When a small quadcopter crashes, its motor pads can hit walls and floors, and this piece must cushion one without marking the wall. The pad is 3 mm thick, with two lobes at 45 degrees either side of the outward direction: seen from above, looking outward, the left one ends 9.5 mm from the rotor axis, the right one 8.0 mm. On its top sits a motor base 14 mm across; from below, four M2 screws on a 9 mm circle come through into the motor, and the shaft's clip may stand slightly below the pad. The guard has to stay on before the motor is fitted, go on by hand, and take knocks of 20 N. There is 3.3 mm between the pad's underside and the ground. Two pads of this hand per kit make 1,000 guards a year.

It must stretch on, grip and absorb knocks, so it is moulded in TPU. A thousand a year of each hand justify a simple tool.

The pocket is 0.15 mm smaller all round than the pad, so the wall grips. Outside the lobes it leaves about 3 mm and 2 mm of TPU. A lip over each lobe holds the guard up: they overlap by 1.2 and 0.9 mm, stand 1 mm above the pad, and stay 8.3 and 7.1 mm from the axis, clear of the motor's 7 mm radius. Ramps at 45 degrees lead the lobes in. Between the lips the rim stays 0.1 mm below the pad's face.

The sole is 1.2 mm thick, with 2.2 mm holes so that the motor screws clamp it, and a 0.45 mm recess for the clip. The mould parts in the sole, with 1 degree of draft above; the lips flex off the core.

The model, in FreeCAD:

```python
"""Motor guard."""

import math

import FreeCAD as App
import Part
from FreeCAD import Vector


def polar(at, length, angle):
    return at[0] + length * math.cos(math.radians(angle)), at[1] + length * math.sin(math.radians(angle))


M2_CLEAR = 2.2
LEAD_IN = 0.3
ARM_T = 3
MOTOR_CIRCLE = 9
PAD = [(-3.3, -7.2, 0.8), (0, -4.7, 2), (4.3, -7, 0.5), (6.9, -4.4, 0.5), (4.7, 0, 4), (7.8, 5.7, 0.5), (5.7, 7.8, 0.5), (0, 4.7, 2), (-3.3, 7.2, 0.8)]  # the lobes' tips lie under the guard's lips
GUARD_FLOOR, GUARD_H, GUARD_EDGE = 1.2, 5.2, 0.8
GUARD_GRIP = 0.15  # the soft wall is stretched round the pad
GUARD_PARTING, GUARD_HEEL, GUARD_DRAFT = -0.6, 0.5, 1  # the mould parts in the sole, above its rounded edge
GUARD_SOLE = [(-6.5, -3.5, 3), (-3.3, -6.8, 1), (0, -5.2, 2), (3, -6.5, 1), (3, 6.5, 1), (0, 5.2, 2), (-3.3, 6.8, 1), (-6.5, 3.5, 3)]  # under the pad
GUARD_RIM = [(0.4, -6.6, 0.6), (4.5, -9.7, 3), (9.5, -4.4, 3), (6.6, 0, 3), (10.8, 7.1, 2.5), (7.1, 10.8, 2.5), (0.4, 6.6, 0.6)]
CLIP_RECESS_D, CLIP_RECESS_H = 4.5, 0.45  # room for the motor's shaft clip
RIM_Z = ARM_T - 0.1  # between the lips the rim stays under the pad's face
GUARD_LIPS = [(45, 8.3), (-45, 7.1)]  # a lip over each lobe: its direction, and its edge from the rotor axis, clear of a motor base 14 across
LIP_NOSE, LIP_RAMP = 0.5, 45  # height of a lip's edge, and the angle of the ramp that leads the lobe in

ORIGIN, UP = Vector(0, 0, 0), Vector(0, 0, 1)


def outline(corners, z, grow=0):
    """The closed wire of filleted corners, joined by straight lines, at height z and offset outwards by grow."""
    nodes = [(Vector(x, y, z), radius) for x, y, radius in corners]
    arcs = []
    for (a, _), (b, radius), (c, _) in zip(nodes[-1:] + nodes[:-1], nodes, nodes[1:] + nodes[:1]):
        before, after = (b - a).normalize(), (c - b).normalize()
        setback = radius * math.tan(before.getAngle(after) / 2)
        out_before, out_after = Vector(before.y, -before.x, 0), Vector(after.y, -after.x, 0)
        out_middle = (out_before + out_after).normalize()
        bend = math.copysign(radius, before.cross(after).z)  # negative in a hollow corner
        centre = b - before * setback - out_before * bend
        arcs.append([centre + out * (bend + grow) for out in (out_before, out_middle, out_after)])
    edges = []
    for arc, onward in zip(arcs, arcs[1:] + arcs[:1]):
        edges += [Part.Arc(*arc).toShape(), Part.LineSegment(arc[2], onward[0]).toShape()]
    return Part.Wire(edges)


def drafted_wall(corners, top, edge_radius):
    """The wall from the parting up to top, drafted inwards, with its upper edge rounded."""
    inset = (top - GUARD_PARTING) * math.tan(math.radians(GUARD_DRAFT))
    wall = Part.makeLoft([outline(corners, GUARD_PARTING), outline(corners, top, -inset)], True, True)
    return wall.makeFillet(edge_radius, [e for e in wall.Edges if e.CenterOfMass.z > top - 0.01])


MOTOR_HOLES = [polar((0, 0), MOTOR_CIRCLE / 2, 45 + 90 * k) for k in range(4)]


def make_guard():
    """For the right rear and the left front pad; z = 0 is the underside of the arm."""
    top = GUARD_H - GUARD_FLOOR

    # The two bumpers, which ramp down to the rim that joins them
    # Their inner corners, which the ramps cut away, are wide enough for the rounded edge
    bumper_rim = [(x, y, max(radius, 1.2)) for x, y, radius in GUARD_RIM]
    bumpers = drafted_wall(bumper_rim, top, GUARD_EDGE)
    lips = []
    for angle, edge in GUARD_LIPS:
        low, high = (polar((edge, ARM_T + LIP_NOSE), length, LIP_RAMP) for length in (-2, 2))
        profile = [low, (2 * edge, low[1]), (2 * edge, high[1]), high, low]
        face = Part.Face(Part.makePolygon([Vector(x, -edge, z) for x, z in profile]))
        lip = face.extrude(Vector(0, 2 * edge, 0))
        lip.rotate(ORIGIN, UP, angle)
        lips.append(lip)
    bumpers = bumpers.common(lips[0].fuse(lips[1]))
    rim = drafted_wall(GUARD_RIM, RIM_Z, GUARD_HEEL)

    # Sole
    heel = Part.Face(outline(GUARD_RIM, GUARD_PARTING)).extrude(Vector(0, 0, -GUARD_FLOOR - GUARD_PARTING))
    heel = heel.makeFillet(GUARD_HEEL, [e for e in heel.Edges if e.CenterOfMass.z < -GUARD_FLOOR + 0.01])
    sole = Part.Face(outline(GUARD_SOLE, -GUARD_FLOOR)).extrude(Vector(0, 0, GUARD_FLOOR))
    guard = rim.multiFuse([bumpers, heel, sole]).removeSplitter()

    # Pocket for the pad, which runs in under both lips; between them it is open, with a lead-in
    pocket = Part.Face(outline(PAD, 0, -GUARD_GRIP)).extrude(Vector(0, 0, ARM_T))
    guard = guard.cut(pocket)
    sections = ((RIM_Z - 2 * LEAD_IN, -GUARD_GRIP), (RIM_Z, GUARD_GRIP), (top, GUARD_GRIP))
    opening = Part.makeLoft([outline(PAD, z, ease) for z, ease in sections], True, True)
    for angle, edge in GUARD_LIPS:
        beyond = Part.makeBox(edge, 2 * edge, GUARD_H, Vector(edge, -edge, 0))
        beyond.rotate(ORIGIN, UP, angle)
        opening = opening.cut(beyond)
    guard = guard.cut(opening)

    guard = guard.cut(Part.makeCylinder(CLIP_RECESS_D / 2, 2 * CLIP_RECESS_H, Vector(0, 0, -CLIP_RECESS_H)))
    for x, y in MOTOR_HOLES:
        guard = guard.cut(Part.makeCylinder(M2_CLEAR / 2, GUARD_H + 2, Vector(x, y, -GUARD_FLOOR - 1)))
    return guard.removeSplitter()


result = make_guard()
Part.show(result)
```
